The motor of a spin coater hangs on a plate below the machine's drive plate, and a toothed belt runs between the two plates. Four pillars join them. They must keep the plates parallel, or the belt will run to one side.

Zero is the motor plate's top face, on the pillar's axis.
- Motor plate: 6 mm thick, with a 5.5 mm hole on the axis.
- Drive plate: underside at 68 mm. It has a 5.5 mm hole, counterbored from above so that 4.5 mm of plate remain under a screw's head.
- Belt guard: a sheet wall 9 mm from the axis.

At the spindle's peak torque the belt pulls with 3.4 N m / 0.0159 m = 214 N. With its tension, allow 430 N sideways on the motor plate, shared by the four. The motor and its pulley weigh 2.8 kg. It is dry there. Make 200 a year.

What matters here is equal length and stiffness against the belt. Bright round bar of 6061-T6, 14 mm in diameter, needs no work on its outside. It is only faced to 68 mm and tapped at both ends. It leaves 2 mm to the guard.

With the ends held square, one pillar has a sideways stiffness of 12 × 69,000 × 1,886 / 68³ = 5,000 N/mm. Four of them give way by 430 / 20,000 = 0.02 mm, which the belt doesn't notice.

The M5 holes are 14 mm deep. A 16 mm screw enters 10 mm through the motor plate and 11.5 mm through the drive plate, so neither reaches the bottom before its head clamps. Between the holes, 40 mm of the bar stay solid. Both ends are alike, so a pillar can't be fitted the wrong way up.

The part in OpenSCAD (millimetres):

```openscad
// Motor pillar.

$fn = 96;

PLATE_Z = 205;
MOTOR_Z = 131;
MOTOR_PLATE_T = 6;
PILLAR_D = 14;
HOLE_D = 5;
HOLE_DEPTH = 14;
eps = 0.01;

length = PLATE_Z - MOTOR_Z - MOTOR_PLATE_T;

difference() {
    cylinder(d = PILLAR_D, h = length);

    // a blind screw hole in each end
    translate([0, 0, -eps])
        cylinder(d = HOLE_D, h = HOLE_DEPTH + eps);
    translate([0, 0, length - HOLE_DEPTH])
        cylinder(d = HOLE_D, h = HOLE_DEPTH + eps);
}
```
